The head of a serving robot stands on a slim column at the middle of the rear edge. Two level ties, one each side, must steady it from the side frames.

Take x from the robot's middle and y from its wheel axle. The column's side face is at x = 20 and covers y = 250 to 270. The side frame's inner face is at x = 160 and covers y = 240 to 270. Both are steel tube with 1.5 mm walls and 2 mm outer corners. The tie's centre is 962 mm above the floor. A tray's rear edge is at y = 249. The 3 mm tab that carries it is welded to the side frame at the tie's height and reaches back to y = 254. Nothing may stick out behind y = 270.

Someone hitting the stop button pushes the head with 100 N, which puts about 110 N fore and aft on the pair of ties at the column. The frame is welded and then powder coated in an oven. Make 600 a year.

The gap is 140 mm between flat faces, so a square-sawn tube welded at both ends is enough. I use S235, which welds to the steel frame and is coated with it.

The section is 15 mm deep, 20 mm high and 1.5 mm thick. Set flush with the rear face, it leaves 6 mm to the tray and 1 mm to the tray's tab. The end weld may bridge that 1 mm, as tab and tie both belong to the frame. At the rear the tie meets the rounded corners of column and side frame, where the gap opens to 2 mm; the weld fills it and is ground flush. The pair acts as one beam of 320 mm between the side frames. With 110 N in the middle the moment is 110 x 320/4 = 8,800 N mm. The section modulus fore and aft, with the rounded corners, is about 402 mm³, so the stress is 22 N/mm².

The welds close both ends, and air trapped inside would swell in welding and in the oven. A 4 mm vent lets it out. It is in the middle of the lower wall, out of sight, where spills can't collect and fore-and-aft bending puts almost no stress.

CAD program (FreeCAD, mm):

```python
"""Cross bar. Its origin is the tie's centre, which stands at x = 90 or -90, y = 262.5 and 962 above the floor; z is up."""

import FreeCAD as App
import Part
from FreeCAD import Vector

WIDTH = 360
TUBE_W = 20
TUBE_WALL = 1.5
TUBE_R = 2
COLUMN_W = 40
CROSS_BAR = (15, 20)
VENT_HOLE = 4
CROSS_BAR_L = WIDTH / 2 - TUBE_W - COLUMN_W / 2


def rounded_bar(w, d, r):
    bar = Part.makeBox(CROSS_BAR_L, w, d, Vector(-CROSS_BAR_L / 2, -w / 2, -d / 2))
    long_edges = [e for e in bar.Edges if abs(e.Length - CROSS_BAR_L) < 1e-6]
    return bar.makeFillet(r, long_edges)


def make_cross_bar():
    outside = rounded_bar(CROSS_BAR[0], CROSS_BAR[1], TUBE_R)
    inside = rounded_bar(CROSS_BAR[0] - 2 * TUBE_WALL, CROSS_BAR[1] - 2 * TUBE_WALL, TUBE_R - TUBE_WALL)
    vent = Part.makeCylinder(VENT_HOLE / 2, CROSS_BAR[1] / 2, Vector(0, 0, -CROSS_BAR[1] / 2))
    return outside.cut(inside).cut(vent)


result = make_cross_bar()
Part.show(result)
```
